Two of the four rotors on a 49 g indoor quadcopter turn anticlockwise seen from above, and this is their propeller. It goes on a plain 1.0 mm motor shaft that stands 4.5 mm above the motor's housing, and must come off by hand when damaged. Each one lifts 0.12 N in the hover at about 26,000 rpm and 1.6 times that at 33,000 rpm; the motor gives 1.2 mN m at most. Neighbouring rotor axes are 50 mm apart, and a spinning ring leaves a radius of 24 mm round the shaft. It will hit walls and furniture. The yearly need is 120,000.

At 44 mm across, the propeller uses most of the room and still leaves 6 mm to its neighbour and 2 mm to the ring. A bigger disc needs less power for the same lift. It is moulded in PA6, which bends in a knock where a stiffer plastic would snap.

Two blades are twisted from 38° at the root to 12° at the tip. From 13 mm outward every section advances about 29 mm per turn, so they share the work. The chord is widest there, at 6.8 mm, and the blade is 0.8 thick in the middle and 0.4 at its edges.

The hub grips the round shaft between four flats 0.9 apart, which crush a little and forgive the mould's tolerance. The shaft stops on a shoulder 4.2 mm up, which sets the hub 0.3 above the housing, and a 0.6 mm hole lets the air out.

The part in CadQuery (millimetres):

```python
"""Propeller B.

z = 0 is the hub's underside, 0.3 above the motor's housing, and z points up the shaft.
MOTOR_Z and HUB_Z are heights from the ring's axle, where the housing's top lies at 9.0; SHAFT_L counts from the motor's own top, inside the housing.
"""

from math import cos, radians, sin
import cadquery as cq

MOTOR_L = 16.2
MOTOR_Z = -8.2
SHAFT_D = 1.0
SHAFT_L = 5.5
HUB_PRESS = 0.1
HUB_D, HUB_Z, HUB_H, BLADE_Z = 3.9, 9.3, 5.3, 2.6
HUB_NECK_D, HUB_NECK_H = 3.4, 1.2
HUB_SEAT = MOTOR_Z + MOTOR_L + SHAFT_L - HUB_Z
BLADE = [(1.0, 2.8, 38), (4, 4.0, 33), (8, 5.8, 26), (13, 6.8, 19), (17, 6.4, 15), (20, 5.0, 13), (21.4, 3.2, 12), (22, 1.4, 12)]  # radius, chord, pitch angle
BLADE_T, BLADE_EDGE, CAMBER = 0.8, 0.4, 0.05


def turned(*points):
    """A round body about z, from the radii and heights of its outline."""
    outline = [(0, points[0][1]), *points, (0, points[-1][1])]
    return cq.Workplane("XZ").polyline(outline).close().revolve(360, (0, 0, 0), (0, 1, 0))


def blade_line(chord, pitch, hand):
    """Trailing edge, middle and leading edge of a blade's mean line."""
    run, rise = chord / 2 * cos(radians(pitch)), chord / 2 * sin(radians(pitch))
    return (-hand * run, BLADE_Z - rise), (0, BLADE_Z + CAMBER * chord), (hand * run, BLADE_Z + rise)


def propeller(hand):
    """Two blades on a domed hub; hand 1 lifts when it turns anticlockwise."""
    sections = []
    for radius, chord, pitch in BLADE:
        line = blade_line(chord, pitch, hand)
        back, face = ([(y, z + side * t / 2) for (y, z), t in zip(line, (BLADE_EDGE, BLADE_T if chord > 3.5 else 0.6, BLADE_EDGE))] for side in (1, -1))
        section = (
            cq.Workplane("YZ", origin=(radius, 0, 0))
            .spline(back)
            .lineTo(*face[2])
            .spline([face[1], face[0]], includeCurrent=True)
            .close()
        )
        sections.append(section.val())
    blade = cq.Workplane(obj=cq.Solid.makeLoft(sections))

    hub = (
        turned((HUB_NECK_D / 2, 0), (HUB_NECK_D / 2, HUB_NECK_H - 0.2), (HUB_D / 2, HUB_NECK_H), (HUB_D / 2, HUB_H))
        .edges(">Z")
        .fillet(1.1)
    )
    part = hub.union(blade).union(blade.rotate((0, 0, 0), (0, 0, 1), 180))

    # Seat with four crush flats, a lead-in, and a vented shoulder that the shaft stops on
    seat = (
        cq.Sketch()
        .circle(SHAFT_D / 2 + 0.05)
        .rect(SHAFT_D - HUB_PRESS, SHAFT_D - HUB_PRESS, mode="i")
    )
    part = part.cut(cq.Workplane("XY").placeSketch(seat).extrude(HUB_SEAT))
    return part.cut(turned((SHAFT_D / 2 + 0.25, 0), (0.3, 0.45), (0.3, HUB_H)))


result = propeller(1)
```
